Opposite each joint motor of a desktop robot arm, a box wall carries the free-running side of the joint. Please design that wall. Take its middle as datum, y up. An M3 screw, fixed in the moving link, turns in the wall at x = 6.3, y = 0.9 mm. A 10 mm diameter spacer runs against the outer face and the 8 mm flange of a lock nut against the inner one. The radial load reaches 4 N, in slow part turns, dry. Floor and top of the box are 3 mm sheets (±0.15 mm), centred at y = ±10.5 mm, each with a 20 mm long tab at x = 0 that is glued into the wall. The motor wall opposite measures 37 x 30 mm, and the two should line up. Yearly need: 4,000, for classrooms.

Should the screw run in a bush or in the wall itself? At 4 N on 3 x 3 mm of projected area, the pressure is only 0.4 MPa, so I let it turn directly in the acrylic and save the bush. Wear from the screw's thread is still to be tested.

The wall is laser-cut from 3 mm sheet, and the pivot bore is then reamed to 3.1 mm, because a tapered laser edge would run on one rim. The spacer and the nut's flange both bear on plain sheet: the spacer reaches up to y = 5.9 mm, and the upper slot begins at 8.9 mm.

The slots are 20.15 x 3.2 mm, a close fit on the tabs that still takes a 3.15 mm sheet. The outline matches the opposite wall at 37 x 30 mm, with R3 corners, and leaves 2.9 mm beyond each slot to close it.

The part in FreeCAD (millimetres):

```python
"""Pivot wall."""

import FreeCAD as App
import Part
from FreeCAD import Vector

SHEET = 3
PIVOT_BORE = 3.1
BOX_L, WALL_H, WALL_R, LIP = 37, 30, 3, 3
PLATE_Z = WALL_H / 2 - LIP  # outer faces of top and floor, from the box's middle
TAB_L = 20
SLOT_L, SLOT_W, SLOT_R = TAB_L + 0.15, SHEET + 0.2, 0.1  # close on the tabs, with the corners that the beam leaves
AXIS_X, AXIS_Z = 6.3, 0.9  # the joint's axis, from the middle of a wall
WALL_PIVOT = Vector(AXIS_X, AXIS_Z, 0)  # the pivot screw, opposite the motor's shaft


def rounded_plate(length, width, radius, y=0):
    """A plate of the sheet with round corners, its middle at y."""
    plate = Part.makeBox(length, width, SHEET, Vector(-length / 2, y - width / 2, 0))
    corners = [e for e in plate.Edges if e.BoundBox.ZLength > SHEET / 2]
    return plate.makeFillet(radius, corners)


def slotted_wall():
    """A box wall with the slots for top and floor."""
    wall = rounded_plate(BOX_L, WALL_H, WALL_R)
    slot_y = PLATE_Z - SHEET / 2
    for y in (-slot_y, slot_y):
        wall = wall.cut(rounded_plate(SLOT_L, SLOT_W, SLOT_R, y))
    return wall


pivot_hole = Part.makeCylinder(PIVOT_BORE / 2, SHEET + 2, WALL_PIVOT - Vector(0, 0, 1))
wall = slotted_wall().cut(pivot_hole)

result = wall
Part.show(result)
```
